Between a robot's elbow and its wrist runs this hollow link, with the wires inside. At each end it meets an aluminium flange with a spigot 66.94 mm in diameter and 34 mm long; the two flanges' shoulders are 248.5 mm apart. Each spigot takes three 4 mm cross pins, 27 mm from its shoulder, at 0°, 110° and 250°. The neighbouring joint is 76 mm across, and the link shouldn't stand out beyond it. In use 49 N acts at the tool, 442 mm from the elbow-end shoulder, where the link should add less than 0.05 mm of deflection. An emergency stop can bend it with 276 N m. Coolant mist reaches the outside. Production is 3,000 a year.

Stiffness matters more than strength here, so the tube is nearly as wide as the joint: 75 mm outside, with a 5 mm wall. Under 49 N it then lowers the tool by about 0.03 mm.

Both ends are bored to 67 mm, 35 mm deep. That leaves 0.03 mm all round the spigot for epoxy, and 1 mm beyond its end. The wall there is 4 mm, and 276 N m gives 276,000 / 15,000 mm³ = 18 MPa, low even with the pin holes' stress peaks.

Six 4.3 mm holes take the 4 mm pins. The 0.3 mm of play lets the flanges be aligned first, and epoxy then beds the pins.

6061-T6 tube needs turning only at its ends. The holes of both ends are drilled in one jig, which keeps their angles in step, and powder coating protects the outside.

CAD program (CadQuery, mm):

```python
"""Forearm tube."""

import math
import cadquery as cq

FOREARM = 376
SMALL_RIM_X = 49.5  # end of the neck
LEAD_IN = 0.5
ELBOW_RIM_X = 68
FORE_D, FORE_WALL, FORE_GAP = 75, 5, 5
FORE_PILOT_D = 67
FORE_LAP = 34
FORE_PIN, FORE_PIN_Z, FORE_PIN_ANGLES = (4, 8), 27, (0, 110, 250)  # uneven, so that a flange goes in one way only
FORE_PIN_PLAY = 0.3
FORE_LENGTH = FOREARM - SMALL_RIM_X - ELBOW_RIM_X - 2 * FORE_GAP


def polar(r, angle):
    return r * math.cos(math.radians(angle)), r * math.sin(math.radians(angle))


tube = (
    cq.Workplane("XY")
    .circle(FORE_D / 2)
    .circle(FORE_D / 2 - FORE_WALL)
    .extrude(FORE_LENGTH)
    .faces(">Z").workplane().circle(FORE_PILOT_D / 2).cutBlind(-(FORE_LAP + 1))
    .faces("<Z").workplane().circle(FORE_PILOT_D / 2).cutBlind(-(FORE_LAP + 1))
    .faces("<Z or >Z").edges(cq.selectors.RadiusNthSelector(0)).chamfer(LEAD_IN)
    .faces("<Z or >Z").edges(cq.selectors.RadiusNthSelector(-1)).chamfer(0.3)
)

for z in (FORE_PIN_Z, FORE_LENGTH - FORE_PIN_Z):
    for angle in FORE_PIN_ANGLES:
        face = cq.Plane(origin=(*polar(FORE_D / 2, angle), z), xDir=(0, 0, 1), normal=(*polar(1, angle), 0))
        tube = tube.cut(cq.Workplane(face).circle((FORE_PIN[0] + FORE_PIN_PLAY) / 2).extrude(-FORE_WALL))

result = tube
```
